- One of two rods on each side that lift a washing cabinet's hood and keep it nearly level.
- Pivots, as (y rearward, z up) from the cabinet's front corners and the floor: on the cabinet at (345, 1275), on the shut hood at (70, 1160). It swings through about 75 degrees.
- At both ends a plastic flanged bush is pressed in: 10 mm outside, with a body 4.5 mm long, turning on an 8 mm pin. A washer follows on the side away from the flange.
- The other rod is 20 mm wide. With the hood up, the two centre lines come within 48 mm, and fingers need 25 mm between the edges.
- Load along the rod, with the hood up and its weight taken at mid-depth: (60 N lift at its front edge x 169 mm + 61 N hood x 63 mm) / 62 mm = 226 N.
- Warm spray.
- Make 6,000 a year.

The rod only pushes and pulls between two pivots, so a straight flat bar with round ends is enough. It is cut by laser from 4 mm sheet of 304, since a coat would wear off at the joints. The eyes are then reamed to 10 mm for the bushes.

The eyes are 298.1 mm apart, the distance between the two pivots. This length sets the hood's tilt, so both eyes need accurate places.

The width of 20 mm leaves 5 mm of steel round each bush. It also leaves 28 mm to the other rod when the hood is up, more than fingers need.

Lifting the hood by its front presses on the rod, so buckling decides more than stress. At 4 mm it buckles at π² x 200,000 x 107 / 298² = 2,400 N, against a load of 226 N. The bush's body is 0.5 mm longer than the rod is thick, so the washer runs on plastic and not on the steel.

CAD program (CadQuery, mm):

```python
"""Rear rod. Origin: its pivot; x runs to its eye."""

import math
import cadquery as cq

REAR_PIVOT, REAR_EYE = (345, 1275), (70, 1160)
ROD_W = 20
ROD_T = 4
BUSH_D = 10

bore = BUSH_D

length = math.dist(REAR_PIVOT, REAR_EYE)
eyes = (0, 0), (length, 0)

rod = (
    cq.Workplane("XY")
    .center(length / 2, 0)
    .slot2D(length + ROD_W, ROD_W)
    .extrude(ROD_T)
)
holes = cq.Workplane("XY").pushPoints(eyes).circle(bore / 2).extrude(ROD_T)

result = rod.cut(holes)
```
